A removable cover is needed over the power electronics of a miniature actuator; it also has to take the heat of the motor driver. Take x forwards from the motor housing's rear face, y sideways and z up from the axis. The housing is 10 mm long and 10 mm high, with a shoulder at y = 3. The board's outer face is at y = -4.7, with parts up to 0.9 mm high; the driver, 0.8 mm high, sits at x = 3.05 under a 0.8 mm thermal pad. In front, a bridge piece leaves a gap from y = -5.2 to -4.7, with M1 screws at x = 11.85, z = ±3.85. Behind, the solder of the board's connector reaches under the cover's edge. A connector guard, fitted after the cover with two screws, has two ears there with undersides at y = -3; they cover recesses 0.75 mm long beyond z = ±5, which reach to y = 1.8. The outside may reach y = -6.75 and z = ±6.75. Yearly need: 1,500.

The cover has to come off easily and conduct heat, so I mill it from 7075 aluminium bar and anodise it. Sheet would be cheaper, but it could not give lugs, hooks and a flat heat face in one piece.

It is a U that straddles the housing with 0.05 mm of play above and below. Its cheeks are 0.95 mm thick. The inside is pocketed to y = -6.2, which leaves a lid of 0.55 mm and 1.5 mm of room over the board. Above the driver 0.7 mm remains, so the 0.8 mm pad is squeezed by 0.1 mm and makes contact.

The hood needs no screws of its own. Two hooks, 0.7 mm long, go under the ears at the rear. Two lugs, 0.5 mm thick, fill the gap under the bridge, and the bridge's screws pass through their 1.1 mm holes. To take the hood off, the bridge and the guard come off first, with two screws each. The middle is open to the front for the board, and cut back at the rear to clear solder.

The part in CadQuery (millimetres):

```python
"""Hood."""

import cadquery as cq

MOTOR_X = 3.5
FLANGE_X = 13.5
BARREL_X = 17.2
GAP = 0.05
M1_CLEAR = 1.1
BLOCK_Y, BLOCK_Z, BLOCK_CHAMFER, FOOT_CHAMFER = 6.75, 6, 0.9, 0.4
SPLIT_Y, CORE_Z = 3, 5
BOARD_Y = 4.1
BOARD_T = 0.6
LAND_Y = BOARD_Y + BOARD_T
REAR_NEAR_Y = 3
SLIT_Y = 1.5
SLIT_W = 0.6
HOOD_L, HOOD_ROOM_Y, HOOD_WALL, LUG_L, LUG_Y, CHANNEL_Z, ROOM_R = FLANGE_X - MOTOR_X - GAP, 6.2, 0.45, 3.1, 5.2, 2.6, 1
HOOK_L, HOOK_YS = 0.7, (GAP - REAR_NEAR_Y, SLIT_Y - SLIT_W / 2)  # the hood's rear end lies under the guard's ears
FLANGE_L = BARREL_X - FLANGE_X
BRIDGE_SCREW_Z = 3.85
MOTOR_L = FLANGE_X - MOTOR_X
BOTH = (1, -1)


def block(xs, ys, zs):
    """A box between two values on each axis."""
    size = [abs(b - a) for a, b in (xs, ys, zs)]
    return cq.Workplane("XY", origin=(min(xs), min(ys), min(zs))).box(*size, centered=False)


def pocket(xs, ys, zs, r):
    """A milled pocket that opens along Y, with round corners."""
    return block(xs, ys, zs).edges("|Y").fillet(r)


def saddle(length, inside_y):
    """The U section of hood and bridge."""
    outline = [
        (SPLIT_Y - GAP, -BLOCK_Z),
        (SPLIT_Y - GAP, BLOCK_Z),
        (-BLOCK_Y + BLOCK_CHAMFER, BLOCK_Z),
        (-BLOCK_Y, BLOCK_Z - BLOCK_CHAMFER),
        (-BLOCK_Y, -BLOCK_Z + FOOT_CHAMFER),
        (-BLOCK_Y + FOOT_CHAMFER, -BLOCK_Z),
    ]
    return (
        cq.Workplane("YZ")
        .polyline(outline)
        .close()
        .extrude(length)
        .cut(block((0, length), (-inside_y, SPLIT_Y), (-CORE_Z - GAP, CORE_Z + GAP)))
    )


end = HOOD_L + LUG_L
hood = (
    saddle(HOOD_L, LAND_Y)
    .union(block((HOOD_L, end), (-LUG_Y, -LAND_Y), (-CORE_Z, CORE_Z)))  # lugs under the bridge
    .cut(pocket((HOOD_WALL, HOOD_L - HOOD_WALL), (-HOOD_ROOM_Y, 0), (-CORE_Z, CORE_Z), ROOM_R))
    .cut(block((HOOD_L / 2, end), (-HOOD_ROOM_Y, 0), (-CHANNEL_Z, CHANNEL_Z)))
    .cut(block((0, HOOD_L / 2), (-LUG_Y, 0), (-CHANNEL_Z, CHANNEL_Z)))  # clears the solder behind the connector
)
for s in BOTH:
    hood = hood.union(block((-HOOK_L, 0), HOOK_YS, (s * (CORE_Z + GAP), s * BLOCK_Z)))

screw_holes = (
    cq.Workplane("XZ", origin=(MOTOR_L + FLANGE_L / 2, -LAND_Y, 0))
    .pushPoints([(0, s * BRIDGE_SCREW_Z) for s in BOTH])
    .circle(M1_CLEAR / 2)
    .extrude(LUG_Y - LAND_Y)
)

result = hood.cut(screw_holes)
```
